- One of two upright members of an elevator carriage, which carries a robot's wrist and head.
- Datum: the member's own centre line; z from the floor with the elevator down.
- Two cross tubes, 25.4 mm high, meet it at z = 154.3 and 322.9. Flat ties lie on its front and rear faces there, each with two 4.8 mm rivets at ±5.4 mm.
- Roller blocks for 25.4 mm wide faces, 50.8 mm apart: M5 bolts front to rear at z = 182 and 294.
- The wrist's cheek on its side: M5 bolts 12.7 mm before and behind the centre, at z = 198 and 222. A panel behind: M5 at z = 240.
- Inside, from z = 187 to 249: a solid aluminium plug, 22 mm across and 47.15 mm fore and aft, which the bolts of cheek and panel pass through.
- Room: z = 135 to 350.
- Work: 9.5 N m of bending. A fall with the head stowed: 2.6 kN upward at the lower joint and 140 N m, with peaks of twice that.
- Yearly need: 2.

The roller blocks ask for faces 25.4 mm wide and 50.8 mm apart, which is stock 2 × 1 inch tube. With its long side fore and aft, it is stiffest against the overhanging head.

The fall decides the wall. With 1.6 mm, the section at a roller hole has a modulus of 2,650 mm³. A peak of 280 N m gives 106 MPa, and 5.2 kN on the 216 mm² left there adds 24 MPa. 6061-T6 yields at about 240 MPa, so a thicker wall would only add weight that the elevator has to lift. The bolts of cheek and panel would squeeze in walls this thin, so the plug has to be inside before the ties are riveted on: after that, the rivets' tails bar its way at both ends.

The tube is sawn 194 mm long, from the lower cross tube's underside to the upper one's top. Every hole is drilled in a jig, so that the rollers line up. M5 bolts pass through 5.5 mm holes, and the narrow walls have pairs of 4.9 mm rivet holes at both ends. Powder coat finishes it.

The part in build123d (millimetres):

```python
"""Carriage side."""

from build123d import *

TUBE_W, TUBE_H = 25.4, 50.8  # 2 x 1 inch tube
WALL = 1.6
RIVET_HOLE = 4.9
M5_HOLE = 5.5
LIFT_Y = -50.8
TRAVEL = 501
STAGE_Z, STAGE_TOP = 100, 877
BUFFER_H = 15
LANDING_H = 40
CARRIAGE_Z, CARRIAGE_TOP = STAGE_Z + WALL + LANDING_H, STAGE_TOP - TUBE_W - BUFFER_H - TRAVEL
CARRIAGE_ROLLER_Z = (182, 294)
PAIR = 5.4
CHEEK_BOLTS = tuple((LIFT_Y + dy, z) for z in (198, 222) for dy in (-12.7, 12.7))
PANEL_BOLT_Z = 240
SIDES = (-1, 1)
UP = (0, 0, 1)
RIGHT = (1, 0, 0)
BACK = (0, 1, 0)


def facing(point, way, x=None):
    """A place whose Z points along way."""
    return Location(Plane(point, x_dir=x or (BACK if abs(way[0]) > 0.9 else RIGHT), z_dir=way))


def holes(d, points, way=UP, depth=None):
    """Holes along way: through all, or from each point to a depth."""
    with Locations(*(facing(p, way) for p in points)):
        Hole(d / 2, depth)


def prism(face, z0, z1, mode=Mode.ADD):
    extrude(Pos(0, 0, z0) * face, z1 - z0, dir=UP, mode=mode)


def tube_section(w, h, wall):
    return Face(Wire.make_rect(w, h), [Wire.make_rect(w - 2 * wall, h - 2 * wall)])


def edge_rivets(points, sides=SIDES):
    """Rivet holes at (x, z) in a tube's narrow walls."""
    for side in sides:
        holes(RIVET_HOLE, [(x, side * TUBE_H / 2, z) for x, z in points], (0, side, 0), WALL)


CARRIAGE_BARS = (CARRIAGE_Z + TUBE_W / 2, CARRIAGE_TOP - TUBE_W / 2)

with BuildPart() as tube:
    prism(tube_section(TUBE_W, TUBE_H, WALL), CARRIAGE_Z, CARRIAGE_TOP)
    holes(M5_HOLE, [(0, 0, z) for z in (*CARRIAGE_ROLLER_Z, PANEL_BOLT_Z)], BACK)
    holes(M5_HOLE, [(0, y - LIFT_Y, z) for y, z in CHEEK_BOLTS], RIGHT)
    edge_rivets([(s * PAIR, z) for s in SIDES for z in CARRIAGE_BARS])

result = tube.part
```
